We need a dark front cover for a pipette's handle. It frames the display and gives the thumb button something smooth to slide over. Measure from the handle's foot and axis, y rearward, in mm.

The shell behind it has a curved front at y −14 to −14.4. It offers holes 2.15 wide at z 47 and 93, the lower one 2.6 high. The top cap overhangs from z 108, out to y −16.1. The window drops in from the front, centred at z 73: 20.4 wide at y −13 and 36 high at y −15.5, opening forward at 35° a side and 12° at the ends, with corners of radius 4 at y −13. It is bonded to the shell all round the display opening. The button's stem is 6.4 wide and sweeps z 95.2 to 106; the shell stops it, not this part. The button's hollow back passes 1.95 in front of the shell.

It must keep spills out of the display opening and take ethanol wipes. 20,000 a year.

Polycarbonate gives a stiff, smooth cover, and moulding is the practical way to get this double-curved skin at 20,000 a year. The outside stands 1.7 off the shell, so the button's back clears it by 0.25. The inside leaves 0.1 for adhesive all round, which holds the part and stops spills from creeping in under its rim. The play round the window still lets them through to the shell, so the window's own adhesive must seal the display opening there. That makes an even wall of about 1.6.

Two Ø2 pegs set its position while the adhesive cures. They end inside the shell's wall.

The window's seat follows the tapered edge with 0.1 play, so the window goes in from the front and sits within 0.1 of centre. The stem slot is 7.1 wide and 11.2 high, larger than the swept stem, so the stem never strikes it. At rest the button covers it. The top edge stops at z 107.5, 0.5 under the cap. Parting along the rim keeps the tool line off the visible face.

The model, in CadQuery:

```python
"""Ejector fascia."""

import math
import cadquery as cq

DRAFT = 0.7
TOP = 108
HANDLE = [  # height, half width, depth to the front, fullness
    (0, 12.3, 12.3, 0.56),
    (18, 13, 13.2, 0.59),
    (36, 13.6, 14, 0.61),
    (54, 14, 14.3, 0.62),
    (72, 14.4, 14.4, 0.62),
    (90, 14.6, 14.4, 0.62),
    (TOP, 14.7, 14.4, 0.62),
]
FASCIA_GAP, FASCIA_OUT, FASCIA_TOP = 0.1, 1.7, TOP - 0.5  # the gap is the adhesive
FASCIA_EDGE = [(-9.5, FASCIA_TOP), (-7.8, 106), (-7.2, 103), (-7.5, 90), (-8.5, 73), (-10.3, 57), (-12, 44), (-13.2, 40.6), (-15, 39.7), (-17, 39.5)]  # y, z
PEG_D, PEG_Y, PEG_Z = 2, -12.9, (47, 93)
WINDOW_W = 20.4
WINDOW_H = 36
WINDOW_R = 4
WINDOW_Z = 73
SIDE_BEVEL, END_BEVEL, WINDOW_PLAY = 35, 12, 0.1  # its tapered edge
EJECT = 5  # the thumb button slides so far down over the fascia
SLIDE_PLAY = 0.1
STEM_W = 6.4
STEM_FROM = 100.2
STEM_TO = 106


def standing(x, z, tip, root, wide):
    """A drafted boss along Y; the sizes hold at its tip."""
    more = 2 * abs(root - tip) * math.tan(math.radians(DRAFT))
    plane = cq.Plane((x, root, z), (1, 0, 0), (0, tip - root, 0))
    return cq.Workplane(plane).circle((wide + more) / 2).extrude(abs(tip - root), taper=DRAFT)


def hull(offset=0):
    """The handle's front half as a solid, grown or shrunk by offset."""
    sections = []
    for z, half, front, full in HANDLE:
        a, b = half + offset, -front - offset
        sections.append(
            cq.Workplane("XY", origin=(0, 0, z))
            .bezier([(a, 0.5), (a - 0.02 * abs(b), full * b), (full * a, b), (0, b)])
            .bezier([(-full * a, b), (-a + 0.02 * abs(b), full * b), (-a, 0.5)], includeCurrent=True)
            .close()
            .val()
        )
    return cq.Workplane(obj=cq.Solid.makeLoft(sections))


def stem_slot(spare):
    """The slot for the button's stem; its ends clear the stem's sweep by half the spare."""
    return cq.Workplane("XY", origin=(0, -14, (STEM_FROM - EJECT + STEM_TO) / 2)).box(
        STEM_W + 3 * SLIDE_PLAY + spare, 6, STEM_TO - STEM_FROM + EJECT + spare
    )


def fascia_outline():
    """All that lies before the fascia's rim."""
    return (
        cq.Workplane("YZ")
        .spline(FASCIA_EDGE)
        .lineTo(-60, FASCIA_EDGE[-1][1])
        .lineTo(-60, FASCIA_TOP - 0.7)
        .close()
        .extrude(60, both=True)
    )


def window_outline(play=0):
    """The window's tapered edge, or its seat in the fascia."""
    sections = []
    for y in (10, 17):
        wider = (y - 13) * math.tan(math.radians(SIDE_BEVEL)) + play
        longer = (y - 15.5) * math.tan(math.radians(END_BEVEL)) + play
        section = (
            cq.Sketch()
            .rect(WINDOW_W + 2 * wider, WINDOW_H + 2 * longer)
            .vertices()
            .fillet(WINDOW_R + wider)
            .reset()
        )
        sections.append(section.moved(cq.Location(cq.Vector(0, 0, y))))
    return cq.Workplane("XZ", origin=(0, 0, WINDOW_Z)).placeSketch(*sections).loft(ruled=True)


fascia = (
    hull(FASCIA_OUT)
    .intersect(fascia_outline())
    .cut(hull(FASCIA_GAP))
    .cut(window_outline(WINDOW_PLAY))
    .cut(stem_slot(0.4))  # the button hides the slot
)
for z in PEG_Z:
    fascia = fascia.union(standing(0, z, PEG_Y, -15, PEG_D))

result = fascia
```
